Two ball bearings carry the tool spindle in a robot's platform. This part holds their outer rings down from above. All depths are from the platform's top face.

- The upper outer ring, 30 mm outside, ends 3.5 mm down. It may be pressed only outside 26 mm diameter.
- The platform has a recess 49.2 mm wide and 3.4 mm deep round the bearing bore, with three M3 threads at 19.5 mm radius, 120° apart.
- The rings must be clamped firmly, whatever the small differences in their width.
- A nut 25 mm across its corners turns in the middle and stands up past the top face.
- A yoke turns 1.5 mm above the top face and sweeps out to 20.7 mm radius.
- Upward pull from the spindle: 2 kN at worst, when the shaft above it reaches its end stop.
- Wiped with a damp cloth; 300 a year.

The part must press on the rings and nothing else. A spigot 29.9 mm across reaches down to the outer ring, while the 49 mm flange stays 0.4 mm above the recess floor. The screws therefore always draw on the bearings, even if these are slightly narrow.

The 26 mm bore leaves 0.5 mm round the nut and touches only the permitted part of the ring.

The yoke passes right over the screws, so their heads must not stand up. The flange is 3 mm thick and ends level with the platform; 90° countersinks 6.72 mm wide sink the M3 heads and leave 1.3 mm of straight hole below. At 2 kN each screw takes 670 N, about 130 MPa on its 5 mm² thread section.

It is a round part, so it is turned from 6061 bar, then drilled and countersunk in a jig.

CAD program (OpenSCAD, mm):

```openscad
// Bearing retainer. Its spigot clamps the outer rings; its flange stays clear of the platform.
//
// z points up, from 7 mm below the platform's top face.

$fn = 96;

SECTORS = [0, 120, 240];
CLEAR = 3.4;  // M3
BAR = 14;
BEARING = [17, 30, 7];  // 6903
BEARING_Z = -16.5;
SPACER = 6;
LIP_D = 26;
BEARING_TOP = BEARING_Z + 2 * BEARING[2] + SPACER;
RETAINER_D = 49;
RETAINER = 3;
RETAINER_SCREW_R = 19.5;
RETAINER_SINK = 6.72;

top = BAR / 2;
spigot = BEARING[1] / 2 - 0.05;
eps = 0.01;

// Screw hole with a 90 degree countersink, down from z = 0.
module countersunk_hole(d, sink_d, depth) {
    translate([0, 0, -depth - eps])
        cylinder(h = depth + eps, d = d);
    translate([0, 0, -(sink_d - d) / 2])
        cylinder(h = (sink_d - d) / 2 + eps, r1 = d / 2, r2 = sink_d / 2 + eps);
}

module retainer() {
    difference() {
        // Half a section (radius, z), revolved about z.
        rotate_extrude()
            polygon([
                [LIP_D / 2, top],
                [LIP_D / 2, BEARING_TOP],
                [spigot, BEARING_TOP],
                [spigot, top - RETAINER],
                [RETAINER_D / 2, top - RETAINER],
                [RETAINER_D / 2, top]
            ]);
        for (a = SECTORS)
            rotate([0, 0, a])
                translate([RETAINER_SCREW_R, 0, top])
                    countersunk_hole(CLEAR, RETAINER_SINK, RETAINER);
    }
}

retainer();
```
